- End plate of a load lock: a wafer carrier passes through it, and a flap valve closes on its lock side. Heights are from the lock's floor, widths from the carrier's middle line.
- Stainless neighbours to join: floor plate (underside at -20), top frame (top at 167), both from -368 to 392 across; between them two side walls 10 mm thick, their outsides at -360 and 384.
- Carrier: 642 mm wide, between heights 65 and 103.
- Flap: its O-ring runs on a 660 × 54 mm line centred at height 83.
- Outside: a 22 mm flange of the chamber's tunnel, with twelve 9 mm holes for M8 × 35 bolts at ±60, ±180 and ±300, heights 18 and 154. Its O-ring runs 678 × 76 mm round the same centre.
- Load: 1 bar from either side. High vacuum within.
- 20 a year.

Two seals meet this plate, the flap's inside and the tunnel's outside, so both faces are milled flat from one 304 plate. 304 also welds to the rest of the lock.

The slit is 648 × 44 mm, from height 61 to 105. That leaves the carrier 3 mm at each side, 4 below and 2 above, and keeps solid metal under the flap's O-ring 5 to 6 mm outside the slit.

Thickness comes from the bolts. An M8 × 35 reaches 13 mm into the plate; the threaded holes are 17 mm deep, and the last 5 mm stay solid, so no bolt hole leaks into the lock.

At 22 mm the plate is also stiff. Below the slit a strip 61 mm high stands up from the floor; 1 bar on it and on half the flap bends it with (0.1 × 61² / 2 + 2.7 × 56) / (22² / 6) = 4 MPa, so the seat stays flat.

At its two ends the plate stands 2 mm past floor and frame, which gives the welds there a corner.

The part in OpenSCAD (millimetres):

```openscad
// Valve seat plate.

$fn = 96;

LOCK_FRONT = -360;
LOCK_REAR = 384;
LOCK_H = 148;
LOCK_FLOOR_T = 20;
RIM_T = 19;
END_T = 22;
RIM_TOP = LOCK_H + RIM_T;
SLIT_W = 648;
SLIT_LOW = 61;
SLIT_HIGH = 105;
SLIT = [-SLIT_W / 2, SLIT_W / 2, SLIT_LOW, SLIT_HIGH];
SLIT_CORNER = 4;
END_PLATE = [LOCK_FRONT - 10, LOCK_REAR + 10, -LOCK_FLOOR_T, RIM_TOP];
END_CORNER = 6;
END_CHAMFER = 2;
TUNNEL_BOLTS = [for (y = [-300 : 120 : 300], z = [18, 154]) [y, z]];
BOLT_D = 8;
BOLT_DEPTH = 17;
eps = 0.01;

// Places children at the corner centres of the box [x0, x1, y0, y1].
module corners(box, r) {
    for (x = [box[0] + r, box[1] - r], y = [box[2] + r, box[3] - r])
        translate([x, y, 0]) children();
}

module drill(d, z0, z1, at = [[0, 0]]) {
    for (p = at)
        translate([p[0], p[1], z0]) cylinder(d = d, h = z1 - z0 + eps);
}

// x runs to the rear from the carrier's middle line, y up from the lock's floor; the flap closes on z = 0.
module end_plate() {
    difference() {
        hull() corners(END_PLATE, END_CORNER) {
            cylinder(r = END_CORNER, h = END_T - END_CHAMFER);
            translate([0, 0, END_T - END_CHAMFER])
                cylinder(r1 = END_CORNER, r2 = END_CORNER - END_CHAMFER, h = END_CHAMFER);
        }
        translate([0, 0, -eps])
            linear_extrude(END_T + 2 * eps)
                hull() corners(SLIT, SLIT_CORNER) circle(SLIT_CORNER);
    }
}

difference() {
    end_plate();
    drill(BOLT_D, END_T - BOLT_DEPTH, END_T, TUNNEL_BOLTS);
}
```
